- One of two matching side plates that make up a leg of a camera drone.
- Datum: the axis of the level 25 mm tube that the leg hangs from, at the leg's middle; x outward, y up.
- Two clamps on the tube sit between the plates. Their M3 screws are at x ±20.5, y ±16 mm.
- The foot, 24 mm in diameter, is held by an M3 screw at (103, −302).
- A spacer between the plates has its M3 screw at (96.5, −284).
- Standing load is 20 N per leg. In a hard landing one leg takes 60 N. Two plates share it.
- Must be light; rough ground, dust.
- 1,800 a year.

Because the foot is 103 mm outboard of the head's middle, the load bends the leg as well as pressing on it. Taking moments below the head, the outer edge carries 3.1 times the foot load: 93 N per plate in a hard landing.

A truss does this with least weight. Two bars about 6.5 mm wide converge on the foot, with a brace and a rung between. The danger is sideways buckling of the outer bar, 277 mm long and 2 mm thick. In 7075, with ends held, it buckles near 160 N. Phenolic, at a tenth of the stiffness, would fail at 16 N, below the 31 N of standing.

Laser cutting needs no tooling and handles the slender windows; the plate is then anodised. The head has a round lobe at each screw and an open middle. The tip stops 6 mm below the foot's screw, so the foot meets the ground first.

CAD program (build123d, mm):

```python
"""Leg plate. A truss of two bars, a brace and a rung under a square head; x points outward, y up."""

import math
from build123d import *

PLATE = 2
M3_CLEAR = 3.2
M3_FREE = 3.4
CLAMP_PITCH = 32
LEG_CLAMP_SPAN = 41
FOOT_AT, LEG_SPACER_AT, LEG_BAR = (103, -302), (96.5, -284), 7
LEG_TIP, LEG_TIP_R = 6, 5  # the blunt tip ends so far below the foot's screw, and leaves the foot's hollow open
LEG_LOBE, LEG_TOP_BAR = 4.5, (13.5, 18)  # radius round the head's screws; lower and upper edge
LEG_HEAD = (LEG_CLAMP_SPAN / 2 + 4, CLAMP_PITCH / 2 + 4)
LEG_OUTER, LEG_INNER, LEG_BRACE = 17.5, 22.5, 25  # degrees from upright of the two edges and the brace


def grid(dx, dy, at=(0, 0)):
    """The corners of a rectangle."""
    return [(at[0] + i * dx / 2, at[1] + j * dy / 2) for i in (-1, 1) for j in (-1, 1)]


def holes(points, d=M3_CLEAR):
    """Round holes in the open sketch."""
    with Locations(*points):
        Circle(d / 2, mode=Mode.SUBTRACT)


def rounded(points, radius):
    """A polygon with round corners, as a sketch."""
    if sum(a[0] * b[1] - b[0] * a[1] for a, b in zip(points, points[1:] + points[:1])) < 0:
        points = points[::-1]
    with BuildSketch(mode=Mode.PRIVATE) as outline:
        Polygon(*points, align=None)
        fillet(outline.vertices(), radius)
    return outline.sketch


LEG_SCREWS = grid(LEG_CLAMP_SPAN, CLAMP_PITCH)


def leg_line(x, angle, y):
    """The point at height y on a line that leaves the underside of the leg's head at x."""
    return x - (y + LEG_HEAD[1]) * math.tan(math.radians(angle)), y


w, h = LEG_HEAD
outer = lambda y: leg_line(w - LEG_BAR, LEG_OUTER, y)
inner = lambda y: leg_line(LEG_BAR - w, LEG_INNER, y)
brace = lambda y: leg_line(-2 * LEG_BAR, LEG_BRACE, y)
tip, (low, top) = FOOT_AT[1] - LEG_TIP, LEG_TOP_BAR
windows = [rounded([outer(-h), (-LEG_BAR, -h), outer(-182)], 1.2),
           rounded([brace(-52), inner(-52), inner(-215), brace(-211)], 1.6),
           rounded([outer(-218), inner(-222), inner(-279), outer(-276)], 3)]
with BuildPart() as part:
    with BuildSketch() as outline:
        Polygon((w - 1, top), (1 - w, top), (1 - w, -top), (-w, -h), leg_line(-w, LEG_INNER, tip), leg_line(w, LEG_OUTER, tip), (w, -h), (w - 1, -top), align=None)
        fillet(outline.vertices().group_by(Axis.Y)[0], LEG_TIP_R)
        with Locations(*LEG_SCREWS):
            Circle(LEG_LOBE)
        add(windows, mode=Mode.SUBTRACT)
        RectangleRounded(LEG_CLAMP_SPAN - 7, 2 * low, 4, mode=Mode.SUBTRACT)
        holes(LEG_SCREWS + [FOOT_AT, LEG_SPACER_AT], M3_FREE)
    extrude(amount=PLATE)

result = part.part
```
